Needed: 400,000 a year of a folding arm that carries one motor of a 50 g quadcopter. Datum: pivot axis and the arm's underside, x outward.

- Pivot: post 4.2 mm, tapering 0.6 degrees, between faces 4.1 apart. The arm opens anticlockwise by 118 degrees. The stops meet its flanks 3.6 mm off the centre line. A fixed shoulder overhangs it at 4.15 high, out to x 8.5.
- Detent: a spring nose with 40 degree flanks presses on the right side when folded, and reaches 3.9 mm from the axis.
- Motor: upright at x 20, can 7 x 16 mm, top at 11.05. Propeller from 12.4 up. The leads leave below and end in a plug of 3.2 x 1.4 mm section, which must reach the body beside the pivot.
- Foot, from below: two legs 2.4 wide, outer faces 4.7 from the motor axis, with 0.35 hooks at height 4.4.
- Later, a clip-on guard at the outer end.

Landing: 10 N upward at the motor.

The arm is a stiff bracket with a bearing at one end and a motor seat at the other. ABS, injection moulded, does both in one piece.

The beam is 7.2 mm wide and hollow from below, with walls of 1.1 mm, so the leads lie inside. It is 4 mm high near the pivot, to pass under the shoulder, and steps up to 5 mm at x 10. The plug rises through a hole of 1.6 x 3.5 mm next to the eye. That is the weakest section: 10 N x 16.9 mm on about 15 mm4 gives 25 MPa, under ABS's yield near 40.

The eye has two notches 120.5 degrees apart. The second lies 2.5 degrees past the stop, so the spring pushes the open arm against it.

A sleeve takes the motor from below, up to a lip. Four ribs grip the can by 0.025 mm a side, so the drafted bore needn't fit closely. Four slots let air at it; the lower edges of the two long ones, at 4.3 mm, catch the foot's hooks. A lug outside is for the guard.

The part in CadQuery (millimetres):

```python
"""Arm B."""

import math
import cadquery as cq

RIB = 1.1  # the arm's walls
DRAFT, LEAST_DRAFT = 1.0, 0.6
PLAY = 0.1
FOLD = 118
POST_D = 4.2
DETENT = 0.4
DETENT_ANGLE = 40
NOTCH_PAST = 2.5  # the second notch lies so far past the stop, so that the nose presses the open arm on it
ARM_L, ARM_W, ROOT_H, BEAM_H, STEP_X = 20, 7.2, 4.0, 5.0, 10
ARM_EYE_R, ARM_EYE_TOP_R = 4.3, 4.1
CHANNEL_X, CHANNEL_W, LEAD_HOLE = 3.1, 5.0, (1.6, 3.5)
COLLAR_D, SLEEVE_D, SLEEVE_H, LIP_T, LIP_D = 9.9, 9.4, 12.1, 1.05, 4.6
CHEEK_PAD_W, CHEEK_PAD_R = 5.4, 5.8
LONG_SLOT_W, SHORT_SLOT_W, SHORT_SLOT_Z = 3.2, 2.8, 7.6
LUG_R, LUG_T, LUG_ANGLE, LUG_GAP, LUG_Z, LUG_TOP = 6.2, 1.0, 34, 3.6, 2.9, 5.3
LEG_W = 2.4
LEG_R = 4.7
BARB = 0.35
LEDGE_Z = 4.3
WIRE_WAY_W = 2.0
MOTOR_D = 7.0
MOTOR_Z = SLEEVE_H - LIP_T
BORE_PLAY, CRUSH, CRUSH_R = 0.02, 0.025, 0.3  # the bore's play and the crush of its four ribs, on the radius


def tan(angle):
    return math.tan(math.radians(angle))


def block(x0, x1, y0, y1, z0, z1):
    return cq.Workplane().box(x1 - x0, y1 - y0, z1 - z0, centered=False).translate((x0, y0, z0))


def cone(r0, r1, height, x=0, z=0):
    return cq.Workplane(obj=cq.Solid.makeCone(r0, r1, height, cq.Vector(x, 0, z)))


def turned(points, angle=360):
    """A profile of radii and heights, revolved about the Z axis."""
    return cq.Workplane("XZ").polyline(points).close().revolve(angle, (0, 0, 0), (0, 1, 0))


def rounded_rect(width, height, radius):
    return cq.Sketch().rect(width, height).vertices().fillet(radius)


def motor_bore(top):
    """A lead-in and a drafted bore for the 7 mm can."""
    narrow = MOTOR_D / 2 + BORE_PLAY
    wide = narrow + MOTOR_Z * tan(LEAST_DRAFT)
    bore = turned([(0, 0), (wide + 0.2, 0), (wide, 0.5), (narrow, MOTOR_Z - 0.5), (narrow, top), (0, top)])
    return bore.translate((ARM_L, 0, 0))


def crush_ribs():
    """Four straight ribs centre the can over the bore's whole length and grip it lightly; the lip and the foot hold it endwise."""
    top = MOTOR_Z - 0.5
    rib = turned([(0, 0), (0.02, 0), (CRUSH_R, 1), (CRUSH_R, top), (0, top)]).val()
    return (
        cq.Workplane(origin=(ARM_L, 0, 0.5))
        .polarArray(MOTOR_D / 2 - CRUSH + CRUSH_R, 45, 360, 4)
        .eachpoint(lambda loc: rib.moved(loc), useLocalCoordinates=True)
    )


def sleeve_slots():
    """Two long slots and two short ones: they pass the lip, and open into the bore."""
    slots = cq.Workplane()
    for z, (length, width) in (
        (LEDGE_Z, (LONG_SLOT_W, 2 * (LEG_R + BARB + 0.03))),
        (SHORT_SLOT_Z, (SLEEVE_D + 1, SHORT_SLOT_W)),
    ):
        height = SLEEVE_H + 1 - z
        widening = 2 * height * tan(LEAST_DRAFT)
        slot = (
            cq.Workplane(origin=(ARM_L, 0, z))
            .rect(length, width)
            .workplane(offset=height)
            .rect(length + widening, width + widening)
            .loft()
        )
        slots = slots.add(slot) if not slots.vals() else slots.union(slot)
    return slots.cut(motor_bore(SLEEVE_H + 2))


def pivot_bore():
    """It has the post's taper, and a lead-in."""
    r = POST_D / 2 + PLAY
    return turned([(0, 0), (r + 0.3, 0), (r, 0.3), (r - ROOT_H * tan(LEAST_DRAFT), ROOT_H), (0, ROOT_H)])


def arm_hollow():
    """Motor bore, wire channel and leg channels, all open to the underside."""
    end = ARM_L - SLEEVE_D / 2
    channel = (
        cq.Workplane("XZ")
        .polyline([
            (CHANNEL_X, 0), (end, 0), (end, BEAM_H - RIB), (STEP_X + 1.2, BEAM_H - RIB),
            (STEP_X + 0.2, ROOT_H - RIB), (CHANNEL_X, ROOT_H - RIB),
        ])
        .close()
        .extrude(ARM_W / 2, both=True)
    )
    sides = cq.Workplane(origin=(end / 2, 0, 0)).rect(end, CHANNEL_W).extrude(BEAM_H, taper=DRAFT)
    # The foot's two legs rise in this channel, and hook over its upper end
    legs = (
        cq.Workplane(origin=(ARM_L, 0, 0))
        .placeSketch(rounded_rect(LEG_W + 0.4, 2 * LEG_R + 0.16, 0.35))
        .extrude(LEDGE_Z, taper=LEAST_DRAFT)
    )
    return (
        channel.intersect(sides)
        .union(block(end - 1, ARM_L, -WIRE_WAY_W / 2, WIRE_WAY_W / 2, 0, ROOT_H - RIB))
        .union(motor_bore(MOTOR_Z))
        .union(legs)
    )


def guard_lug():
    """A bowed bar on two brackets: the propeller guard's tongue goes in behind it."""
    profile = [
        (4.3, 0.5), (COLLAR_D / 2 - 0.1, 0.5), (LUG_R, 2.0), (LUG_R, LUG_Z), (LUG_R - 0.04, LUG_TOP),
        (LUG_R - LUG_T, LUG_TOP), (LUG_R - LUG_T, LUG_Z), (4.3, LUG_Z),
    ]
    return (
        turned(profile, 2 * LUG_ANGLE)
        .rotate((0, 0, 0), (0, 0, 1), -LUG_ANGLE)
        .cut(block(0, LUG_R + 1, -LUG_GAP / 2, LUG_GAP / 2, 0, LUG_Z))
        .translate((ARM_L, 0, 0))
    )


def beam_section(x, high):
    foot, top = ARM_W / 2, ARM_W / 2 - high * tan(DRAFT)
    return (
        cq.Sketch()
        .polygon([(-foot, 0), (foot, 0), (top, high), (-top, high), (-foot, 0)])
        .vertices(">Y")
        .fillet(0.4)
        .moved(cq.Location(cq.Vector(0, 0, x)))
    )


def detent_notches():
    widening = ROOT_H * tan(LEAST_DRAFT)

    def triangle(tip, back):
        half = (back - tip) / tan(DETENT_ANGLE)
        return [(tip, 0), (back, -half), (back, half)]

    notch = (
        cq.Workplane()
        .polyline(triangle(0, 0.7))
        .close()
        .workplane(offset=ROOT_H)
        .polyline(triangle(-widening / math.cos(math.radians(DETENT_ANGLE)), 0.7 + widening))
        .close()
        .loft()
        .val()
    )
    return (
        cq.Workplane()
        .polarArray(ARM_EYE_R - DETENT, 90, FOLD + NOTCH_PAST, 2)
        .eachpoint(lambda loc: notch.moved(loc), useLocalCoordinates=True)
    )


def make_arm_a():
    """The opposite arm, which opens clockwise. It is mirrored at the end to make this one."""
    # Beam, which steps down to pass under the shoulder
    sections = [
        beam_section(x, high)
        for x, high in ((0, ROOT_H), (STEP_X - 0.5, ROOT_H), (STEP_X + 0.5, BEAM_H), (ARM_L, BEAM_H))
    ]
    part = cq.Workplane("YZ").placeSketch(*sections).loft(ruled=True)
    part = part.union(cone(ARM_EYE_R, ARM_EYE_TOP_R, ROOT_H))
    # Collar with a pad on each side
    part = part.union(cone(COLLAR_D / 2, COLLAR_D / 2 - BEAM_H * tan(DRAFT), BEAM_H, x=ARM_L))
    pads = (
        cq.Workplane(origin=(ARM_L, 0, 0))
        .placeSketch(rounded_rect(CHEEK_PAD_W, 2 * CHEEK_PAD_R, 1.0))
        .extrude(BEAM_H, taper=DRAFT)
    )
    part = part.union(pads)
    # Sleeve
    part = part.union(cone(SLEEVE_D / 2, SLEEVE_D / 2 - 0.13, SLEEVE_H - BEAM_H, x=ARM_L, z=BEAM_H))
    part = part.edges(">Z").fillet(0.8)
    flat_x = ARM_L + SLEEVE_D / 2 + 0.05
    part = part.cut(block(flat_x, flat_x + 1, -2.5, 2.5, LUG_Z, LUG_Z + BEAM_H))
    part = part.union(guard_lug())
    part = part.cut(pivot_bore()).cut(arm_hollow())
    part = part.union(crush_ribs())
    # Slots that cool the motor, and the hole in the sleeve's lip
    part = part.cut(sleeve_slots())
    part = part.cut(cq.Workplane(origin=(ARM_L, 0, MOTOR_Z)).circle(LIP_D / 2).extrude(LIP_T))
    # The motor's plug and leads come up through a hole of their own, walled off from the pivot; two detent notches
    lead_hole = (
        cq.Workplane(origin=(CHANNEL_X + LEAD_HOLE[0] / 2, 0, ROOT_H - RIB))
        .placeSketch(rounded_rect(*LEAD_HOLE, 0.3))
        .extrude(RIB)
    )
    return part.cut(lead_hole).cut(detent_notches())


result = make_arm_a().mirror("XZ")
```
